This part closes the open left side of a small tracked toy's nose and carries the outer end of a greased 3 mm drive shaft, turning at about 450 rpm. In mm from the wheelbase's middle (x), the centre plane (y) and the ground (z), the shaft lies at x 63.5, z 23.5, with its inner bearing near y 15; the gearbox has a round seat, 6.36 wide, from y 17.5 to 21; the sprocket's hub ends at y 41.4; and the hull offers a 3.8 peg at x 53, z 31, ending at y 37.2, and a 4.8 spigot at x 52, z 17, ending at y 35.8, bored for a 2.6 screw. The opening spans about x 59 to 70 and z 13.6 to 50, in a slanting hull face that crosses the shaft at y 29. The part slides on from the left after the gearbox is in, and must bear 50 N upward on the sprocket at y 51; we need 100,000 a year.

The knock decides the bearing. With the inner bearing at y 15 and this one near y 38, it takes 50 × 36 / 23 = 78 N. I put the bearing right beside the sprocket, in a boss that ends at y 41.15, 0.25 mm short of the hub. The 3.1 mm bore bears over its last 6 mm and opens inward to about 3.5 mm, so a core pin can draw. Pressure is then under 5 MPa, which greased ABS takes.

One ABS moulding does all the jobs. A 1.6 mm panel continues the hull's face. Inside, a 6.3 mm spigot enters the gearbox's seat, which lines up both bearings. Behind the panel, an arm about 2 mm thick lies on the hull's side and takes peg, spigot and screw. Peg and spigot have 0.06 mm of play, so they place the part and the screw only clamps it. A 2 mm drafted wall joins the arm to panel and bearing.

The panel's lower edge lies at z 13.8, which gives it the 0.2 mm of the side seams. At z 13.6 it would lie right on the floor of the opening, and a panel 0.1 mm too tall would jam there before peg and spigot could place it. The arm starts 0.08 mm higher still, because the draft of its wall brings the wall's foot down toward the floor.

CAD program (build123d, mm):

```python
"""Left cheek. Closes the nose beside the gearbox and carries the outer bearing of the drive shaft. It is pegged and screwed to the hull, and its spigot holds the gearbox."""

import functools
from math import cos, radians, sin, tan
from build123d import *

DRAFT = 0.6
SLOPE = tan(radians(DRAFT))
CLEAR = 2.9
SEAM_GAP, RIM_GAP = 0.2, 0.25  # between the large mouldings
TRACK_Y = 51
BAND = 1.2
TREAD = 0.8
SPROCKET_R = 21.5
WHEELBASE = 127
SPROCKET = (WHEELBASE / 2, SPROCKET_R + BAND + TREAD)
HUB_END, END_PLAY = -9.6, 0.25
SHOULDER_Y = TRACK_Y + HUB_END - END_PLAY
POST_ROOT = 33
SHAFT_BORE = 3.1
NOSE_LOW = Vector(83.7, 15.8, 60.7)
TAIL_LOW = Vector(-72.8, 23.6, 39.6)
SILL_FRONT, SILL_REAR = Vector(58.5, 36.1, 50.2), Vector(-55, 36.1, 36.9)
SKIRT = 2.0
BOTTOM, END_BOTTOM, WALL, RAMP_X, STEP_X = 8.5, 12, 1.6, (44, 50), -55.2  # the belly steps up to nose and tail
END_FLOOR = END_BOTTOM + WALL
HULL_SIDE, HULL_NOSE, HULL_TAIL = Vector(0, 35.6, 49), Vector(77.5, 0, 53), Vector(-71.5, 0, 38)
NOSE_DRAFT, TAIL_DRAFT, SIDE_DRAFT, CHIN_R = 4.5, 3, 1.2, 1.5
SEAM_FRONT, SEAM_REAR_X, SEAM_LEAN = Vector(71.2, 25.9, 53), 58.4, 4
CHEEK_TURN = 50.5
QUARTER_TURN = 123
CHEEK_LAND = 6
CHEEK_SCREW, CHEEK_PEG = (52, 17), (53, 31)  # x, z behind the sprocket, where the cheek's arm lies on the hull
ARM_X, ARM_Y, ARM_UNDER, ARM_R, ARM_WALL = SEAM_REAR_X + 0.7, 37.2, 34.8, 3.8, 2
ARM_PEG_D, ARM_SPIGOT_D, ARM_SPIGOT_Y, LOCATE = 3.8, 4.8, 35.8, 0.06  # LOCATE: play on the diameter of pegs and spigots
TUBE_END = 21
SPIGOT_D = 6.3
SPIGOT_FROM = 17.8


def axle(x, z, side, y=0, angle=0):
    """A place on a cross axis: z points outward on that side, and x stands at the angle from forward toward up."""
    return Pos(x, side * y, z) * Rot(-90 * side, 0, 0) * Rot(0, 0, -side * angle)


def across(p):
    return Vector(p.X, -p.Y, p.Z)


def turned(points):
    """The solid of an (r, z) profile about Z."""
    with BuildPart() as solid:
        with BuildSketch(Plane.XZ):
            Polygon(*points, align=None)
        revolve(axis=Axis.Z)
    return solid.part


def peg(d, z0, z1, draft=DRAFT):
    """A drafted round, d across at z0 and narrowing toward z1."""
    return turned([(0, z0), (d / 2, z0), (d / 2 - abs(z1 - z0) * tan(radians(draft)), z1), (0, z1)])


def slab(points, half):
    """An (x, z) outline drawn across the toy."""
    with BuildPart() as solid:
        with BuildSketch(Plane.XZ):
            Polygon(*points, align=None)
        extrude(amount=half, both=True)
    return solid.part


def block(x, y, length, width, z0, z1, draft=DRAFT):
    """A drafted rectangle, full size at z0."""
    less = 2 * abs(z1 - z0) * tan(radians(draft))
    rims = [Wire.make_rect(length - d, width - d, Plane((x, y, z))) for d, z in ((0, z0), (less, z1))]
    return Solid.make_loft(rims, ruled=True)


def wall_plane(point, turn, draft):
    """An upright face that looks along the angle turn in plan and leans out by the draft."""
    t, d = radians(turn), radians(draft)
    return Plane(point, z_dir=(cos(t) * cos(d), sin(t) * cos(d), -sin(d)))


def trimmed(solid, planes, inset):
    """What lies behind the planes and their mirror images, by the inset."""
    with BuildPart() as form:
        add(solid)
        for plane in planes:
            split(bisect_by=plane.offset(-inset), keep=Keep.BOTTOM)
            if abs(plane.z_dir.Y) > 0.01:
                split(bisect_by=Plane(across(plane.origin), z_dir=across(plane.z_dir)).offset(-inset), keep=Keep.BOTTOM)
    return form.part


def below_rim(drop=0.0):
    """All that lies under the lower edge of the body."""
    line = [(p.X, p.Z - SKIRT - drop) for p in (TAIL_LOW, SILL_REAR, SILL_FRONT, NOSE_LOW)]
    return slab([(-130, line[0][1]), *line, (140, line[-1][1]), (140, -30), (-130, -30)], 90)


HULL_FACES = [wall_plane(HULL_SIDE, 90, SIDE_DRAFT), wall_plane(SEAM_FRONT, CHEEK_TURN, NOSE_DRAFT), wall_plane(HULL_TAIL, 180, TAIL_DRAFT),
              wall_plane(Vector(HULL_TAIL.X, 23.8, HULL_TAIL.Z), QUARTER_TURN, 2)]


@functools.cache
def hull_form(inset=0.0):
    """The tub, running on above its rim. The nose flares out under the body."""
    belly, low = (z + min(inset, WALL) for z in (BOTTOM, END_BOTTOM))
    x, z = HULL_NOSE.X - inset, HULL_NOSE.Z - 1 + inset / 3
    with BuildPart() as tub:
        with BuildSketch(Plane.XZ) as profile:
            Polygon((-90, low), (STEP_X + inset - 0.4, low), (STEP_X + inset, belly), (RAMP_X[0] - inset / 4, belly), (RAMP_X[1] - inset / 4, low), (x - (z - low) * tan(radians(NOSE_DRAFT)), low),
                    (x, z), (x + 6, z + 9), (x + 6, 70), (-90, 70), align=None)
            fillet(profile.vertices().sort_by_distance((x, z))[0], 6 + inset)
        extrude(amount=45, both=True)
    with BuildPart() as form:
        add(trimmed(tub.part, HULL_FACES, inset))
        if inset < 2:
            corners = [e for e in form.edges() if abs(e.center().X) > 68 and abs(e.center().Y) > 10 and low + 1 < e.center().Z < 69]
            fillet(corners, 3.6 - inset)
        if inset <= 0:
            fillet([e for e in form.edges() if e.center().X > SEAM_REAR_X and abs(e.center().Z - low) < 0.01], CHIN_R - inset)
    return form.part


def cheek_gap(grow=0.0):
    """The opening between the two seams of the nose."""
    lean = tan(radians(SEAM_LEAN))
    front = [(SEAM_FRONT.X + grow + (z - SEAM_FRONT.Z) * lean, z) for z in (END_FLOOR, 68)]
    return slab([(SEAM_REAR_X - grow + 0.4, END_FLOOR), *front, (SEAM_REAR_X - grow - 0.2, 68)], 44)


def cheek_arm():
    """It lies on the hull's side behind the sprocket, and a drafted wall joins it to panel and bearing"""
    x, z0, z1 = ARM_X + ARM_WALL, END_FLOOR + SEAM_GAP + 8 * SLOPE, CHEEK_PEG[1] + ARM_R  # raised, as the wall's draft would bring its foot below the panel's edge
    with BuildPart() as arm:
        with BuildSketch(Plane.XZ.offset(-ARM_Y)) as plate:
            Polygon((x, z0), (x, z1), (CHEEK_PEG[0] - ARM_R, z1), (CHEEK_SCREW[0] - ARM_R, z0), align=None)
            fillet(plate.vertices().sort_by(Axis.X)[:2], ARM_R - 0.8)
        extrude(amount=ARM_Y - ARM_UNDER)
        with Locations(axle(x - ARM_WALL, (z0 + z1) / 2, 1)):
            add(block(0, 0, 2 * ARM_WALL, z1 - z0, ARM_Y - 1, TUBE_END, -DRAFT))
        add([hull_form() - cheek_gap(), hull_form(WALL / 2)], mode=Mode.SUBTRACT)
        with Locations(axle(*CHEEK_PEG, 1)):
            add(peg(ARM_PEG_D + LOCATE, POST_ROOT, ARM_Y, 0), mode=Mode.SUBTRACT)
        with Locations(axle(*CHEEK_SCREW, 1)):
            add([peg(ARM_SPIGOT_D + LOCATE, POST_ROOT, ARM_SPIGOT_Y, 0), peg(CLEAR, POST_ROOT, ARM_Y, 0)], mode=Mode.SUBTRACT)
    return arm.part


def under_arm():
    """The room between the arm and the hull."""
    with BuildPart() as room:
        with BuildSketch(Plane.XY.offset(END_FLOOR)):
            Polygon((ARM_X, ARM_UNDER), (ARM_X + 10 * SLOPE, ARM_UNDER - 10), (RAMP_X[0], ARM_UNDER - 10), (RAMP_X[0], ARM_UNDER), align=None)
        extrude(amount=CHEEK_PEG[1] + ARM_R + SEAM_GAP - END_FLOOR)
    return room.part


def bearing_bore(z0, z1, d, lead=0.3, land=0):
    """A bore with a lead-in at each end. A long one is straight over the land in its middle, and drafted from there both ways."""
    run = (z1 - z0 - land) / 2 if land else lead
    mouth = d / 2 + (run - lead) * SLOPE
    middle = [(d / 2, z0 + run), (d / 2, z1 - run)] if land else []
    return turned([(0, z0), (mouth + lead, z0), (mouth, z0 + lead), *middle, (mouth, z1 - lead), (mouth + lead, z1), (0, z1)])


land, r, place = SHOULDER_Y - CHEEK_LAND, SPIGOT_D / 2, axle(*SPROCKET, 1)  # the shaft bears next to the sprocket
spigot = turned([(0, SPIGOT_FROM), (r - 0.4, SPIGOT_FROM), (r - 0.03, SPIGOT_FROM + 0.4), (r, TUBE_END), (3.5, ARM_UNDER), (0, ARM_UNDER)])
with BuildPart() as cheek:
    add(hull_form())
    add(hull_form(WALL), mode=Mode.SUBTRACT)
    add(cheek_gap(-SEAM_GAP), mode=Mode.INTERSECT)
    add(below_rim(RIM_GAP), mode=Mode.INTERSECT)
    split(bisect_by=Plane.XZ, keep=Keep.BOTTOM)
    split(bisect_by=Plane.XY.offset(END_FLOOR + SEAM_GAP), keep=Keep.TOP)  # clear of the opening's floor
    add(cheek_arm())
    add(under_arm(), mode=Mode.SUBTRACT)
    add(place * spigot & hull_form(WALL / 2))
    add(place * peg(6.4, SHOULDER_Y, TUBE_END, -1) - hull_form(WALL / 2))
    with Locations(place):
        add([bearing_bore(SPIGOT_FROM, SHOULDER_Y, SHAFT_BORE, 0.4), peg(SHAFT_BORE + 2 * SLOPE * (land - SPIGOT_FROM), SPIGOT_FROM, land)], mode=Mode.SUBTRACT)

result = cheek.part
```
